A servo rotor is built from three packs of stamped sheets, and its magnets must be turned 5° from pack to pack to smooth the torque. This sheet closes each pack.

- One outline has to serve all three packs.
- Shaft: 12.04 mm, knurled; the packs are pressed on warm.
- Magnets: eight per pack at 45° pitch, inner radius 9.75 mm, each covering 37°. They are bonded and need a stop sideways.
- Two straight 1.5 mm pins, opposite each other on a 15.7 mm circle, run through all three packs and set their angles.
- The sheet below has two studs, 1.215 mm across and 0.25 mm high, on the same circle at 90° and 270° from a magnet's centre. The next pack must not catch on this sheet.
- Sheets are 0.5 mm; a pack is 25 mm high.
- 60,000 a year.

The angles belong in the die, where they cost no work at assembly. I pierce six pin holes of 1.55 mm: opposite pairs at 0°, 50° and 130°. The magnets repeat every 45°, so turning a pack to bring the 50° or 130° pair onto the pins shifts its magnets by 5° one way or the other. The 0° pair gives the middle position. One sheet thus serves all three packs.

The material is M400-50A electrical steel, 0.5 mm, stamped with the rest of the pack. The core is 19.4 mm across, which leaves 0.05 mm for the bond. Between the poles stand eight ribs, 1.2 mm wide and 0.8 mm high, with about 0.08 mm to the magnet on each side.

The pin circle lies midway between bore and rim, with about 1.1 mm of steel either side of a hole. Two 1.2 mm holes grip the studs below. As this sheet has no studs of its own, the next pack comes off freely.

The model, in FreeCAD:

```python
"""Rotor end lamination."""

import FreeCAD as App
import Part
from FreeCAD import Vector
from math import cos, radians, sin, sqrt

ROTOR_BORE = 12
POLES = 8
SKEW = 5
LAMINATION, DIMPLE_D = 0.5, 1.2  # the die stacks the sheets into packs by their half-sheared dimples
SKEW_CIRCLE, SKEW_PIN_D, SKEW_PIN_PLAY = 15.7, 1.5, 0.05  # two pins through the three packs set the skew
SKEW_HOLES = [45 + SKEW, 0, 135 - SKEW]  # a pair of holes for each row, each under a pole
CORE_D = 19.4
POLE_RIB_W, POLE_RIB_H = 1.2, 0.8
POLE_RIB_R = 0.3


def polar(r, angle):
    return Vector(r * cos(radians(angle)), r * sin(radians(angle)), 0)


ROTOR_DIMPLES = [polar(SKEW_CIRCLE / 2, angle) for angle in (90, 270)]
ROTOR_HOLES = [polar(SKEW_CIRCLE / 2, angle + turn) for angle in SKEW_HOLES for turn in (0, 180)]


def rotor_outline():
    """The core circle with its pole ribs, counterclockwise."""
    core_r = CORE_D / 2
    w, r = POLE_RIB_W / 2, POLE_RIB_R
    foot = sqrt(core_r**2 - w**2)  # where a rib's side meets the core
    tip = core_r + POLE_RIB_H
    k = r * (1 - sqrt(0.5))  # from the sharp corner to the middle of its fillet
    step = 360 / POLES

    edges = []
    for i in range(POLES):
        angle = (i + 0.5) * step

        def at(x, y):
            return polar(x, angle) + polar(y, angle + 90)

        edges += [
            Part.LineSegment(at(foot, -w), at(tip - r, -w)).toShape(),
            Part.Arc(at(tip - r, -w), at(tip - k, -w + k), at(tip, -w + r)).toShape(),
            Part.LineSegment(at(tip, -w + r), at(tip, w - r)).toShape(),
            Part.Arc(at(tip, w - r), at(tip - k, w - k), at(tip - r, w)).toShape(),
            Part.LineSegment(at(tip - r, w), at(foot, w)).toShape(),
        ]
        next_foot = polar(foot, angle + step) + polar(-w, angle + step + 90)
        edges.append(Part.Arc(at(foot, w), polar(core_r, angle + step / 2), next_foot).toShape())
    return Part.Face(Part.Wire(edges))


part = rotor_outline().extrude(Vector(0, 0, LAMINATION))

holes = [Part.makeCylinder(ROTOR_BORE / 2, LAMINATION + 2, Vector(0, 0, -1))]
for d, centres in ((SKEW_PIN_D + SKEW_PIN_PLAY, ROTOR_HOLES), (DIMPLE_D, ROTOR_DIMPLES)):
    for p in centres:
        holes.append(Part.makeCylinder(d / 2, LAMINATION + 2, p - Vector(0, 0, 1)))

result = part.cut(holes)
Part.show(result)
```
